To free a motor's brake, a fitter screws this part by hand into a rocking arm, through an M10 x 1 hole that takes 15 mm of thread, and pulls it along the motor's axis. Measured from the edge on which the arm rocks, the brake resists with 436 N at 33.5 mm, the hole's mouth lies at 76 mm and the outside of a fan guard at 97.5 mm, with a slot 11.5 mm wide to pass through; the hand force may be 150 N at most, and 200 N at the far end must do no harm. Between uses it sits in two spring clips for 10 mm rod, 80 mm apart, in dust and splashed water, and it must still come out if its thread has stuck. Yearly volume is 5,000.

A plain 10 mm rod does everything here: it fits the clips, passes the slot with 0.75 mm on each side and takes the thread without a step. It is cut from stock, threaded and drilled.

The length is 115 mm. Of this, 15 mm sits in the arm and 78.5 mm stands outside the guard, enough for a hand. Midway along that part the hand is 137 mm from the rocking edge, so it pulls with 436 x 33.5 / 137 = 107 N.

With 200 N at the end, 100 mm out, bending is 20 Nm. On the 8.77 mm core of the fine thread that makes about 300 MPa. Mild steel would stay bent, so I use 42CrMo4, hardened and tempered.

A 5 mm cross hole, 8 mm from the outer end, takes a pin to turn a stuck lever. Both ends have a 0.8 mm chamfer, which starts the thread and spares the hand. Zinc protects it from splashes.

The part in CadQuery (millimetres):

```python
"""Hand lever. Screwed in by hand; the cross hole takes a pin to undo it."""

import cadquery as cq

LEVER_D = 10
LEVER_L = 115
LEVER_HOLE = (5, 107)

result = (
    cq.Workplane("XY")
    .circle(LEVER_D / 2)
    .extrude(LEVER_L)
    .faces("<Z or >Z")
    .edges()
    .chamfer(0.8)
)

cross_hole = (
    cq.Workplane("YZ", origin=(0, 0, LEVER_HOLE[1]))
    .circle(LEVER_HOLE[0] / 2)
    .extrude(LEVER_D, both=True)
)
result = result.cut(cross_hole)
```
